The rotor described here moves all the water through a robotic pool cleaner, and its upward jet holds the robot on the wall.

- Delivers 14 m³/h upward at 3,000 rpm, from a motor rated at 0.13 N m.
- Turns anticlockwise seen from above. Fixed vanes upstream give the water some swirl the other way.
- Runs in a duct of 59 mm bore, which is straight from 11 mm below the shaft's end upward.
- Mates with an 8 mm shaft, 7 mm across its flat. The flat runs 17.5 mm down from the end, which has a chamfer 1.6 mm long and an M4 right-hand thread.
- Room along the shaft: a seal housing ends 19.5 mm below the shaft's end; a grille begins 27 mm above it.
- Works in chlorinated water with fine grit.
- 20,000 a year, held on the shaft by one screw.

High flow at little pressure suits an axial propeller. At 57.4 mm it leaves 0.8 mm to the duct. Past a 14.4 mm hub, 14 m³/h moves at 1.5 m/s while the tips move at 9 m/s and the vanes' counter-swirl adds about 1 m/s, so water meets them at about 8.5°. The blades stand at 12.5° there and steepen to 38° at the hub. I estimate 0.115 N m, to be tested.

Four blades, with 24 mm of chord at the tip, don't overlap seen along the shaft. A plain two-part mould can therefore form them, its parting following each chord. On the hub that parting runs between 9 and 17 mm above the lower end, so the hub is parallel there, 14.4 mm across, and tapers only beyond. If it tapered both ways from the blades' mid-height, it would catch in each mould half by up to 0.1 mm. They are flat on top and arched underneath, with 0.5 mm lands at the edges in place of knife edges that wouldn't fill.

Glass-filled nylon keeps blades under 2 mm stiff. The bore is drafted for moulding, but four parallel lands grip the shaft over about 16 mm. Drag on the blades turns the end screw tighter.

The part in CadQuery (millimetres):

```python
"""Impeller. A propeller that lifts 14 m3/h for 0.115 N m at 3000 rpm. It turns anticlockwise from above, so that drag tightens its screw; z = 0 is the hub's lower end."""

import math
import cadquery as cq

SIDES = (-1, 1)
DRAFT = 0.6
SHAFT_D = 8
SHAFT_FLAT = 3
SHAFT_L = 38
HUB_Z = 20
IMPELLER_LAND = 0.8
IMPELLER_D = 57.4
BLADES = 4
BLADE_Z = 13
BLADE_ROOT = 4
BLADE_LAND = 0.5
BLADE_CHORD, BLADE_RISE, BLADE_T, BLADE_CREST = (7.6, 24), (7.8, 5.3), (2, 1.5), 0.3  # at root and tip; the arch leans to the leading edge


def lean(h, degrees=DRAFT):
    return abs(h) * math.tan(math.radians(degrees))


def turned(profile):
    """A body of revolution from (radius, height) points."""
    return cq.Workplane("XZ").polyline(profile).close().revolve(360, (0, 0, 0), (0, 1, 0))


def slope(y0, z0, y1, z1):
    return lambda y: z0 + (z1 - z0) * (y - y0) / (y1 - y0)


def shaft_socket(land_w):
    """The bore of a hub, with its lead-in and the hole for the end screw. The wall is drafted; four parallel lands, two of them on the flat's edges, grip a motor's shaft from end to end."""
    deep, r = SHAFT_L - HUB_Z, SHAFT_D / 2
    down = cq.Plane(origin=(0, 0, deep), xDir=(1, 0, 0), normal=(0, 0, -1))
    flat_x = SHAFT_FLAT + 0.1
    flat = (
        cq.Workplane(down)
        .center((flat_x + SHAFT_D) / 2, 0)
        .rect(SHAFT_D - flat_x, 2 * SHAFT_D)
        .extrude(deep, taper=DRAFT)
    )
    land = (
        cq.Workplane(down)
        .center(0.25, 0)
        .rect(2.5, land_w)
        .extrude(deep, taper=DRAFT)
        .intersect(cq.Workplane("XY").box(2, 4, deep, centered=(False, True, False)))
    )
    socket = turned([(0, 0), (r + 0.1 + lean(deep), 0), (r + 0.1, deep), (0, deep)]).cut(flat)
    for s in SIDES:
        socket = socket.cut(land.translate((SHAFT_FLAT, s * 2, 0)))
        socket = socket.cut(land.translate((r, 0, 0)).rotate((0, 0, 0), (0, 0, 1), s * 130))
    return socket.union(
        turned([(0, -1), (SHAFT_D / 2 + 1.6, -1), (SHAFT_FLAT - 0.2, 1.8), (2.2, 1.8), (2.2, deep + 3), (0, deep + 3)])
    )


def blade_size(sizes, y):
    return slope(BLADE_ROOT, sizes[0], IMPELLER_D / 2, sizes[1])(y)


def blade_edges(y):
    """The upper and the lower edge of a blade along +y, as (x, z); the lower one leads."""
    middle = cq.Vector(0, BLADE_Z)
    half = cq.Vector(blade_size(BLADE_CHORD, y) / 2, blade_size(BLADE_RISE, y) / 2)
    return middle + half, middle - half


def blade_section(y):
    """Flat on top and arched underneath, with a narrow land at each edge."""
    (tail, nose), land = blade_edges(y), cq.Vector(0, BLADE_LAND / 2)
    chord = tail - nose
    arch = cq.Vector(0, 2 * (blade_size(BLADE_T, y) * chord.Length / chord.x - BLADE_LAND))
    return (
        cq.Workplane("XZ", origin=(0, y, 0))
        .bezier([nose - land, nose - land + chord * BLADE_CREST - arch, tail - land])
        .polyline([tail + land, nose + land], includeCurrent=True)
        .close()
        .val()
    )


top = SHAFT_L - HUB_Z + 2.5
blade = cq.Workplane(obj=cq.Solid.makeLoft([blade_section(y) for y in (BLADE_ROOT, IMPELLER_D / 2 + 1)], True))
impeller = blade
for k in range(1, BLADES):
    impeller = impeller.union(blade.rotate((0, 0, 0), (0, 0, 1), k * 360 / BLADES))
impeller = impeller.intersect(cq.Workplane("XY").cylinder(60, IMPELLER_D / 2))
# the hub is parallel where the mould's parting runs along it
impeller = impeller.union(
    turned([(0, 0), (6.95, 0), (7.2, BLADE_Z - 4), (7.2, BLADE_Z + 4), (7.03, top - 1), (6, top), (0, top)])
)
impeller = impeller.cut(shaft_socket(IMPELLER_LAND))

result = impeller
```
